This is the body-side half of the skin on a humanoid robot's left forearm. Datum: elbow centre; elbow axis along x, body side toward -x, front toward -y, arm hanging down.

- Hold: the housing of a drive in the forearm, upright at y = 14. It is 58 mm across, but 53.5 mm between z = -92 and -77.
- Outer half cover: meets this one at x = 0.
- Wrist cover: turns below z = -109 about the drive's axis, with a round rim 80 mm across.
- Elbow: a barrel of 32.5 mm radius, from x = -26 to 24, which stays with the upper arm.
- Bend: 0 to 135°. At 135° the upper arm comes up to a plane through the elbow axis that leans 21° forward from the forearm's own line.
- The cover must not slide or turn on the drive, and must come off without undoing the joint.
- Load: knocks. Quantity: 150 a year.

The brief asks for a light shell that grips a round housing and still lets the elbow close. I print it in PA12 powder, with a 2.4 mm wall, as the curved shape and the ribs would need a complex mould for 150 a year.

Two 3 mm ribs with a 53.5 mm bore sit at the two ends of the housing's narrow part. They grip it, and its wider ends stop them from sliding. The halves leave 0.5 mm open at the seam, so the four screws press the ribs on the housing and not edge on edge.

At the bottom the shell becomes a circle, 80 mm across and centred on y = 14, flush with the wrist at every twist. Between x = ±27 it is cut off almost straight across, 33.5 mm below the elbow axis. That clears the barrel by 1 mm and leaves it open in front and behind, and a cheek closes its side.

In front a flat leans 20.5° from the forearm's line, half a degree short of the bent upper arm. The screws enter from the body side. The front two sit in 7 mm slots that are open to the front as well, and show from there. The heads of the rear two are covered from straight behind, but their wells run out through the rear skin and show there.

The part in CadQuery (millimetres):

```python
"""Left forearm inner cover."""

import math
import cadquery as cq

ELBOW_AHEAD = 14
FOREARM_SEAM = 109
ELBOW_BEND = 135
TAPPING_CLEAR, TAPPING_GRIP = 3.3, 4
WALL, RIB, SEAM, BOSS, WELL, SCOOP, GLUE = 2.4, 3, 0.5, 9.4, 7, 15, 0.1  # covers
LAND = 1  # left where a cut runs out through a cover's wall at a flat angle
FAR = 400
DRIVE_WAIST, DRIVE_RIM, DRIVE_BAND = 53.5, -32, -17  # the forearm drive's housing: diameter of its waist, and the waist's ends from the output face


def section(z, x0, x1, y0, y1, n, count=20):
    points = []
    for k in range(count):
        angle = math.radians(128 + k * 360 / count)
        c, s = math.cos(angle), math.sin(angle)
        r = (abs(c) ** n + abs(s) ** n) ** (-1 / n)
        points.append(cq.Vector((x0 + x1 + (x1 - x0) * r * c) / 2, (y0 + y1 + (y1 - y0) * r * s) / 2, z))
    return cq.Wire.assembleEdges([cq.Edge.makeSpline(points, periodic=True, parameters=list(range(count + 1)))])


def even(rows, count):
    """Rows at even steps, on curves through the given ones that never overshoot them."""
    steps = [math.hypot(b[0] - a[0], max(abs(v - u) for u, v in zip(a[1:5], b[1:5]))) for a, b in zip(rows, rows[1:])]
    rates = [[(v - u) / h for u, v in zip(a, b)] for a, b, h in zip(rows, rows[1:], steps)]
    slopes = [rates[0], *([2 * p * q / (p + q) if p * q > 0 else 0 for p, q in zip(a, b)] for a, b in zip(rates, rates[1:])), rates[-1]]
    out = []
    for i in range(count):
        s, k = i * sum(steps) / (count - 1), 0
        while k < len(steps) - 1 and s > steps[k]:
            s, k = s - steps[k], k + 1
        t, h = s / steps[k], steps[k]
        out.append([(1 + 2 * t) * (1 - t) ** 2 * a + t * (1 - t) ** 2 * h * p + t * t * (3 - 2 * t) * b + t * t * (t - 1) * h * q for a, b, p, q in zip(rows[k], rows[k + 1], slopes[k], slopes[k + 1])])
    return out


def body(rows, wall=0.0, count=12):
    """The solid through rows, or with wall the room that lies that far inside it. The room runs out through the bottom and is closed at the top."""
    rows = even(rows, count)
    if wall:
        inner = []
        for k, row in enumerate(rows):
            a, b = rows[max(k - 1, 0)], rows[min(k + 1, count - 1)]
            slopes = [(b[i] - a[i]) / (b[0] - a[0]) * (1 if i % 2 else -1) for i in range(1, 5)]
            lean = sum(slopes) / 4
            drop = wall * lean / math.hypot(1, lean)
            if k == 0:
                drop = 0.5
            elif k == count - 1:
                drop = wall
            inner.append([row[0] - drop, *(row[i + 1] + (wall * math.hypot(1, m) - m * drop) * (-1 if i % 2 else 1) for i, m in enumerate(slopes)), row[5]])
        rows = inner
    return cq.Workplane(obj=cq.Solid.makeLoft([section(*row) for row in rows]))


def centred(*rows):
    """Rows (z, half width, y0, y1, fullness) of a body that is symmetric from side to side."""
    return tuple((z, -half, half, y0, y1, n) for z, half, y0, y1, n in rows)


FROM_INSIDE = cq.Plane(origin=(0, 0, 0), xDir=(0, -1, 0), normal=(-1, 0, 0))
ELBOW_HALF, ELBOW_R, CROOK = 26, 32.5, 24  # the black barrel; the upper arm's share of the angle that is left at full bend


def crook(angle, inset=0):
    """The flat that lets the elbow close, from its axis."""
    slope = math.tan(math.radians(angle))
    shift = inset / math.cos(math.radians(angle))
    top = inset - 19
    return (
        cq.Workplane("YZ")
        .polyline([(shift + top * slope, top), (-FAR, top), (-FAR, -FAR), (shift - FAR * slope, -FAR)])
        .close()
        .extrude(FAR, both=True)
    )


def outward(d, x, y, z0=0):
    """A slot from a screw toward the skin."""
    return (
        cq.Workplane(FROM_INSIDE)
        .workplane(offset=z0)
        .pushPoints([(x + math.copysign(SCOOP / 2, x), y)])
        .slot2D(SCOOP + d, d)
        .extrude(FAR)
    )


FOREARM_COVER = centred((SEAM / 2 - FOREARM_SEAM, 40, -26, 54, 2), (-74, 42, -26, 55, 2.2), (-52, 43, -26, 53, 2.5), (-30, 43, -26, 47, 3), (-8, 43, -27, 36, 3.2), (8, 43, -27, 29, 3.4), (21, 41, -20, 20, 3.4), (29, 37, -7, 7, 3))
FOREARM_SCREWS = [(20, -88), (20, -72), (-48, -87), (-42, -42)]  # the second lies under the flat that lets the elbow close


def forearm_cover():
    share = 180 - ELBOW_BEND - CROOK - 0.5
    outside = body(FOREARM_COVER, count=14).cut(crook(share))
    room = body(FOREARM_COVER, WALL, 14).cut(crook(share, WALL))

    # Two ribs that grip the drive's housing at the ends of its waist
    for z in (DRIVE_RIM + GLUE, DRIVE_BAND - RIB - GLUE):
        rib = (
            cq.Workplane("XY", origin=(0, ELBOW_AHEAD, -FOREARM_SEAM - z - RIB))
            .rect(FAR, FAR)
            .circle(DRIVE_WAIST / 2)
            .extrude(RIB)
        )
        room = room.cut(rib)
    for x, y in FOREARM_SCREWS:
        room = room.cut(outward(BOSS, x, y))
    cover = outside.cut(room)

    # The wells of the first two screws are scoops, open toward the skin; the others open toward it from where their wall has thinned to a land
    for k, (x, y) in enumerate(FOREARM_SCREWS):
        mouth = TAPPING_GRIP
        if k >= 2:
            brink = x + math.copysign(WELL / 2 + LAND, x)
            line = cq.Edge.makeLine(cq.Vector(0, -brink, y), cq.Vector(-FAR, -brink, y))
            mouth = math.floor(max(-v.X for v in line.intersect(outside.val()).Vertices()))
        cover = cover.cut(outward(WELL, x, y, mouth))
    wells = cq.Workplane(FROM_INSIDE).workplane(offset=TAPPING_GRIP).pushPoints(FOREARM_SCREWS).circle(WELL / 2).extrude(FAR)
    clearance = cq.Workplane(FROM_INSIDE).pushPoints(FOREARM_SCREWS).circle(TAPPING_CLEAR / 2).extrude(TAPPING_GRIP)
    cover = cover.cut(wells).cut(clearance)

    # Room for the elbow's barrel, with flanks that touch it and rise to both sides
    r = ELBOW_R + 1
    way = math.atan2(-20, FAR) - math.acos((r - 1) / math.hypot(FAR, 20))
    c, s = math.cos(way), math.sin(way)
    barrel = (
        cq.Workplane("YZ")
        .moveTo(-r * c, r * s)
        .threePointArc((0, -r), (r * c, r * s))
        .lineTo(FAR + c, -20 + s)
        .lineTo(FAR + c, FAR)
        .lineTo(-FAR - c, FAR)
        .lineTo(-FAR - c, -20 + s)
        .close()
        .extrude(ELBOW_HALF + 1, both=True)
    )
    return cover.cut(barrel)


def make_left_forearm_inner_cover():
    """One half of a cover. The seam stays open, so that the screws draw the ribs tight on the frame."""
    inner = cq.Workplane(FROM_INSIDE).workplane(offset=SEAM / 2).rect(2 * FAR, 2 * FAR).extrude(FAR)
    return forearm_cover().intersect(inner)


result = make_left_forearm_inner_cover()
```
